- Holds the gear motor of a small powered elbow beside its worm, and closes the worm's thrust bearing.
- Datum: the worm's axis, on the frame's front face. The worm's 5 mm shaft passes through.
- Frame: four M2.5 threads at ±5 mm along the line to the motor and ±7.5 mm across it.
- Motor: axis parallel, 19.5 mm away; 10 mm boss; three M2 threads on a 17 mm circle, one pointing away from the worm.
- The thrust bearing, 10 mm outside, pushes outward on the plate with up to 330 N.
- A 27.5 mm gear on the worm and its pinion turn in front. Their back faces are 2.8 mm from the frame.
- A curved guard of 12 mm outer radius is glued on round the motor's axis.
- Greased and enclosed; 200 a year.

The plate has to fit into the 2.8 mm behind the gears, so it is 2.5 mm thick and leaves 0.3 mm to run. The large gear sweeps over the frame screws, and the pinion over the edges of the motor's, so every head must lie flush: all seven screw holes are countersunk. The four frame countersinks also centre the plate, which sets the gears' distance.

The worm's hole is 6 mm. That clears the 5 mm shaft and leaves a ring from 6 to 10 mm to back the bearing. With 330 N in the middle of a 15 mm screw span, and 18 mm of plate less the hole to carry it, bending comes to about 100 MPa. Milled 6061 takes that. The motor's boss fits a 10.05 mm bore.

The outline is a plain 41 × 23 mm rectangle with 4 mm corners, its far end 0.5 mm beyond the guard. Profile, bores and countersinks are all cut from the front.

CAD program (CadQuery, mm):

```python
"""Motor plate. Carries the motor, and backs the worm's front thrust bearing. The origin is on the worm's axis."""

import math

import cadquery as cq

WORM_Z = 21.05
WORM_JOURNAL = 5
SPUR_MODULE = 0.5
PINION_TEETH = 25
GEAR_TEETH = 53
MOTOR_Z = WORM_Z + SPUR_MODULE * (PINION_TEETH + GEAR_TEETH) / 2
ELBOW_MOTOR = dict(d=22, length=39, head=15, boss=10, shaft=4, out=9.9, bolts=17, angles=(0, 120, 240))
MOTOR_PLATE_T, MOTOR_PLATE_HALF, MOTOR_PLATE_FOOT, PLATE_SCREWS = 2.5, 11.5, 9, [(u, v) for u in (-5, 5) for v in (-7.5, 7.5)]
GUARD_R = 10.8
GUARD_WALL = 1.2
SUNK = {2: 4.4, 2.5: 5.5, 3: 6.3}  # ISO 7046, to the sharp edge of the cone
CLEAR = {2: 2.2, 2.5: 2.7, 3: 3.2}


def polar(r, angle):
    return r * math.cos(math.radians(angle)), r * math.sin(math.radians(angle))


MOTOR_BOLTS = [(MOTOR_Z - WORM_Z + x, y) for x, y in (polar(ELBOW_MOTOR["bolts"] / 2, a) for a in ELBOW_MOTOR["angles"])]

plate = (
    cq.Workplane("XY")
    .moveTo(-MOTOR_PLATE_FOOT, 0)
    .rect(MOTOR_PLATE_FOOT + MOTOR_Z - WORM_Z + GUARD_R + GUARD_WALL + 0.5, 2 * MOTOR_PLATE_HALF, centered=(False, True))
    .extrude(MOTOR_PLATE_T)
    .edges("|Z")
    .fillet(4)
    .faces(">Z")
    .workplane(origin=(0, 0, 0))
    .hole(WORM_JOURNAL + 1)
    .faces(">Z")
    .workplane(origin=(MOTOR_Z - WORM_Z, 0, 0))
    .hole(ELBOW_MOTOR["boss"] + 0.05)
    .faces(">Z")
    .workplane(origin=(0, 0, 0))
    .pushPoints(PLATE_SCREWS)
    .cskHole(CLEAR[2.5], SUNK[2.5], 90)
    .faces(">Z")
    .workplane(origin=(0, 0, 0))
    .pushPoints(MOTOR_BOLTS)
    .cskHole(CLEAR[2], SUNK[2], 90)
)

result = plate
```
